A remotely operated platform measures gamma dose rate below its floor. This part holds the probe there. Two are needed a year, for dry halls at room temperature.

Datum: the floor's underside, at the middle of the screw pattern; z points up.

- Floor: 10 mm thick, with countersunk holes for M4 x 20 screws at x = ±9, y = ±30.
- Probe: 11 mm in diameter, 13 mm over the front 12 mm, 120 mm long, 40 g. A 3 mm cable leaves its rear end.
- The probe lies along y, with its axis at x = -17, z = -140. Its front points to -y, and at least 80 mm of it must stand free.
- The cable must leave at the +y side.
- Neighbours leave room from x = -35 to x = +18.
- A gripper may knock the probe sideways with 50 N.

Two a year don't pay for a mould, and a curved blade with a cross bore is awkward to mill, so it is sintered in PA12.

The foot is 32 x 100 mm and 14 mm thick. Its four 5.6 mm holes take M4 threaded inserts that are melted in, since screws straight into nylon wear when the part is removed. A 5 mm hole would be 0.6 mm too narrow for the usual M4 insert to enter. Below it a blade about 14 mm thick bows toward the probe's axis and runs down to 225 mm.

An 18 mm boss holds 30 mm of the probe in an 11.2 mm bore, which leaves room for glue and 90 mm standing free. From there a 5 mm bore carries the cable through the blade to the far edge. Sintering can leave the probe's bore 0.3 mm too narrow, so it is drilled out to 11.2 mm before the probe goes in. For the same reason the inserts' holes are drilled out to 5.6 mm.

An arched opening lies under the floor, and six 5 mm holes cross the blade. Where the blade leaves the foot, about 77 mm of width remain, and as it leans by 22° there, it is 13 mm thick square to its faces: 50 N x 114 mm / 2,160 mm³ = 2.6 MPa. A knock at the probe's tip adds less than 2 MPa of shear by twisting; both are little for nylon.

The model, in CadQuery:

```python
"""Probe holder. A curved blade under the floor that carries the radiation probe between the arms."""

import cadquery as cq

HOLDER_W = 100
HOLDER_H = 225
HOLDER_BOW = 18
HOLDER_T = 14
HOLDER_HOLE_D, HOLDER_HOLES = 5, [(y, z) for y in (-30, 30) for z in (-75, -120, -165)]
HOLDER_FOOT, HOLDER_SCREWS = (32, 14, 26), (9, 30)  # width, thickness and run-out of its foot
PROBE_D = 11
PROBE_DROP = 140

half, (width, thick, run_out) = HOLDER_T / 2, HOLDER_FOOT

holder = (
    cq.Workplane("XZ")
    .moveTo(half, -run_out)
    .threePointArc((half - HOLDER_BOW, -HOLDER_H / 2), (half + 6, -HOLDER_H))
    .lineTo(6 - half, -HOLDER_H)
    .threePointArc((-half - HOLDER_BOW, -HOLDER_H / 2), (-half, -run_out))
    .lineTo(-width / 2, -thick)
    .lineTo(-width / 2, 0)
    .lineTo(width / 2, 0)
    .lineTo(width / 2, -thick)
    .close()
    .extrude(HOLDER_W / 2, both=True)
)

window = cq.Workplane("YZ").ellipse(16, 38).extrude(HOLDER_W, both=True)
holes = (
    cq.Workplane("YZ")
    .pushPoints(HOLDER_HOLES)
    .circle(HOLDER_HOLE_D / 2)
    .extrude(HOLDER_W, both=True)
)
holder = holder.cut(window).cut(holes)

screws = (
    cq.Workplane("XY")
    .rarray(2 * HOLDER_SCREWS[0], 2 * HOLDER_SCREWS[1], 2, 2)
    .circle(5.6 / 2)
    .extrude(-13)  # for M4 inserts that are melted in
)
holder = holder.cut(screws)

PROBE_SEAT = cq.Workplane("XZ", origin=(1 - HOLDER_BOW, -HOLDER_W / 2 - 2, -PROBE_DROP))
holder = (
    holder.union(PROBE_SEAT.circle(HOLDER_T / 2 + 2).extrude(-40))
    .cut(PROBE_SEAT.circle((PROBE_D + 0.2) / 2).extrude(-30))
    .cut(PROBE_SEAT.circle(5 / 2).extrude(-(HOLDER_W + 4)))
)

result = holder
```
